A 320 g robot drives over smooth, dry floor panels on two hard plastic wheels that need grip.

- Rim: 56 mm across and 8 mm wide, with a ridge 2.4 mm wide and 0.3 mm high round its middle.
- Rolling diameter once fitted: 59 to 63 mm, since the speed depends on it.
- The robot's deck is 2 mm inboard of the rim's side; the tyre may not reach it.
- Each wheel carries 1.1 N and has to push with 0.6 N to get the robot over 1 mm floor joints.
- The motor can put 0.055 N m into the wheel, and the tyre should not slip round the rim.
- Students replace worn ones by hand, without glue.
- Quantity: 20 a year.

Pushing 0.6 N under 1.1 N asks for a friction of 0.55, which natural rubber gives on a dry panel. Twenty a year rule out a moulding tool, so I laser-cut rings from 8 mm rubber sheet. The sheet's thickness becomes the tyre's width and matches the rim.

The bore is cut at 54.8 mm, 1.2 mm under the rim, so the ring goes on stretched by 2.2%. With rubber of about 2 MPa modulus, the 2.6 x 8 mm section pulls with 0.9 N. At a friction of 0.7 it then holds 2π x 0.9 x 0.7 x 28, about 110 N mm, twice the motor's 55 N mm. The rim's ridge beds into the rubber, so no glue is needed.

The outside is cut at 60 mm and grows to about 61 mm when stretched. The laser cuts 90 grooves in the same pass, 0.9 mm wide and 0.4 mm deep, as tread.

The part in CadQuery (millimetres):

```python
"""Tyre. A ribbed ring of rubber sheet, as thick as the wheel is wide."""

import cadquery as cq

WHEEL_D = 60
WHEEL_W = 8
RIM_D = 56
TREAD_RIBS = 90
TREAD_GROOVE = (0.9, 0.4)
TYRE_STRETCH = 1.2  # 2% under the rim's diameter; drawn as cut, not stretched 1 mm larger

width, depth = TREAD_GROOVE
grooves = (
    cq.Workplane("XY")
    .polarArray(WHEEL_D / 2, 180 / TREAD_RIBS, 360, TREAD_RIBS)
    .rect(2 * depth, width)
    .extrude(WHEEL_W)
)
tyre = (
    cq.Workplane("XY")
    .circle(WHEEL_D / 2)
    .circle((RIM_D - TYRE_STRETCH) / 2)
    .extrude(WHEEL_W)
    .cut(grooves)
)

result = tyre
```
